- Keeps moisture from condensing on the metal runners under a cold tank.
- Datum: the tank's underside z 0, its rear wall x 0. The tank is 440 long.
- Each runner has an upright web, 2.3 thick, that hangs from the tank to z −82.8. Both faces are to be covered.
- At the bottom a foot turns inward. Its inside bend begins at z −78.2.
- M8 bolt heads stand on the foot at x −30 and 475, 18 from the web's inner face.
- The tank's side wall stands 12 outside the web's outer face. Its insulation is 20 thick and ends at z 0. The insulation under the tank's floor is 20 thick too, and is cut to suit this part.
- The runners stand in a drain pan, with the foot 6 above its floor. Its rim is 12.8 outside the web's outer face and reaches up to z −62.
- Tank at −20 °C; air at 23 °C and 50 % humidity, dew point 12 °C.
- No load.
- 1,600 a year: two runners, two faces each.

The web acts as a cooling fin, coldest where it meets the tank. It needs a closed-cell cover, because open foam would soak up water. A plain rectangle cut from slab and glued on does this, and the same piece fits all four faces.

It is 12 thick, so the outer piece ends flush with the tank's side. With foam of 0.037 W/(m K) and 8 W/(m² K) to the air, I estimate a surface of 23 − 43 x 0.125 / (0.125 + 0.324) = 11.0 °C at the top edge. That is 1 °C below the dew point, so dew will form there. Before this is made, the outer piece needs a strip of the same foam, 20 square and 440 long, glued along the top of its face. A thicker slab would foul the pan's rim, which is only 0.8 away. On the inner piece the floor's insulation covers the top 20. Below that I put the web at about −15 °C, where the slab alone gives 12.4 °C. That is just above the dew point, and still to be tested. Lower down the web is warmer.

The height is 78, which ends just above the foot's bend, so the slab lies flat. The length is 440, as the tank. The runner's ends stay bare, which leaves the bolts free for a spanner. Dew will form there, as bare steel so close to the tank stays far below 12 °C, so the ends have to be wrapped in the same foam once the bolts are tight. Next to the tank a wrap of 12 would again give only 11.0 °C. It has to be 20 thick down to the pan's rim, which gives 23 − 43 x 0.125 / (0.125 + 0.541) = 14.9 °C, and 12 below that. The foot stays bare too, and dew will form on it: with 15 W/(m K) for the stainless steel, I estimate about 7 °C at its bend. Before the tank is set in the pan, the foot needs the same foam, 12 thick on top and over its edge, and 6 thick underneath, which fills the gap to the pan.

The model, in build123d, is still only the plain slab, without the strip or the foam for the ends and the foot:

```python
"""Skid foam, drawn lying flat: x runs along its length and y along its height, both from its middle, and z = 0 is the face that is glued to the web."""

from functools import cache
from build123d import *

SUB_X = (-400, 40)
SKID_FOAM = 12
SKID_FOAM_H = 78


def slab(width, height, zs, centre=(0, 0), corner=0, mode=Mode.ADD):
    """A rectangle about a centre, between two heights."""
    with BuildSketch(Plane.XY.offset(zs[0])) as outline, Locations(centre):
        RectangleRounded(width, height, corner) if corner else Rectangle(width, height)
    extrude(outline.sketch, zs[1] - zs[0], mode=mode)


SUB_L = SUB_X[1] - SUB_X[0]


@cache
def make_skid_foam():
    with BuildPart() as foam:
        slab(SUB_L, SKID_FOAM_H, (0, SKID_FOAM))
    return foam.part


result = make_skid_foam()
```
